Six of the tapping screws that close an e-bike battery's case come up through the tray and need something to bite into on the inner wall of the PC-ABS lid; at six a pack, that makes 180,000 pieces a year. Taking the screw's axis and the tray's top face as datum, the 2.9 mm screw reaches 9.5 mm up, and the wall stands 3.3 mm from the axis at the foot and leans 1 degree inward; on it, from 12 mm up, runs an upright V rib 0.7 mm high, 0.3 mm wide at the crest, with flanks at 32 degrees to its middle plane. The cells leave 4.1 mm free inward of the axis, the tray's lip leaves 11 mm along the wall, and a 5 g shock on the 4.8 kg pack, taken as 250 N, may pull down on one screw alone.

The screw pulls this piece down along the lid's wall, so the joint to the wall decides its shape. I mould it in the lid's own PC-ABS V0, which lets solvent cement fuse the two.

The back is 10 mm wide, 24 mm high and leans 1 degree with the wall, which gives about 230 mm² to cement. With all 250 N on one lug the joint shears at 250 / 230 = 1.1 MPa. The screw's offset adds a peel of 250 x 3.3 / (9.6 x 24² / 6) = 0.9 MPa. A back only as high as the boss, 12 mm, would see about 3.5 MPa of peel.

The boss is 6 mm across at the foot and 12 mm high, so the pilot hole runs 2.5 mm past the screw's end. It merges with the back over about 61 mm², which carries 4 MPa.

A groove in the back fits the wall's rib. The lug slides up until the groove's end meets the rib's end, and that sets its height without a jig.

The part in OpenSCAD (millimetres):

```openscad
// Screw lug. Cemented to the shell's wall on a rib, whose end sets its height.
// The mould has no lifters for short bosses

$fn = 96;

DRAFT = 1;
HEIGHT = 125;
WALL = 2.5;
PILOT = 2.3;
LUG_IN = 5.8;
LUG_W = 10;
LUG_H = 24;
LUG_RIB = [0.7, 12];

wall = LUG_IN - WALL;
lean = LUG_H * tan(DRAFT);
eps = 0.01;

// A drafted pin or hole, d across at its foot; over lengthens it at both ends.
module cone(d, height, draft = DRAFT, over = 0) {
    translate([0, 0, -over])
        cylinder(h = height + 2 * over,
                 r1 = d / 2 + over * tan(draft),
                 r2 = d / 2 - (height + over) * tan(draft));
}

// A low V rib of one section from foot to roof: the wall's lean is its draft.
module wall_rib(height, foot) {
    tip = 0.3 / 2;
    base = tip + 2 * tan(32);
    multmatrix([[1, 0, -tan(DRAFT), 0],
                [0, 1, 0, 0],
                [0, 0, 1, 0],
                [0, 0, 0, 1]])
        translate([wall - height, 0, foot])
            linear_extrude(HEIGHT - foot)
                polygon([[0, -tip], [2, -base], [2, base], [0, tip]]);
}

// The upright plate, drafted on all sides.
module plate() {
    intersection() {
        rotate([90, 0, 0])
            linear_extrude(2 * LUG_W, center = true)
                polygon([[wall - 2, 0], [wall, 0],
                         [wall - lean, LUG_H], [wall - 2 + lean / 2, LUG_H]]);
        linear_extrude(LUG_H, scale = [1, 1 - 2 * lean / LUG_W])
            square([3 * LUG_W, LUG_W], center = true);
    }
}

module lug() {
    difference() {
        union() {
            difference() {
                plate();
                wall_rib(LUG_RIB[0], LUG_RIB[1]);
            }
            cone(6, 12);
        }
        cone(PILOT + 0.1, 12, 0.5, eps);
    }
}

lug();
```
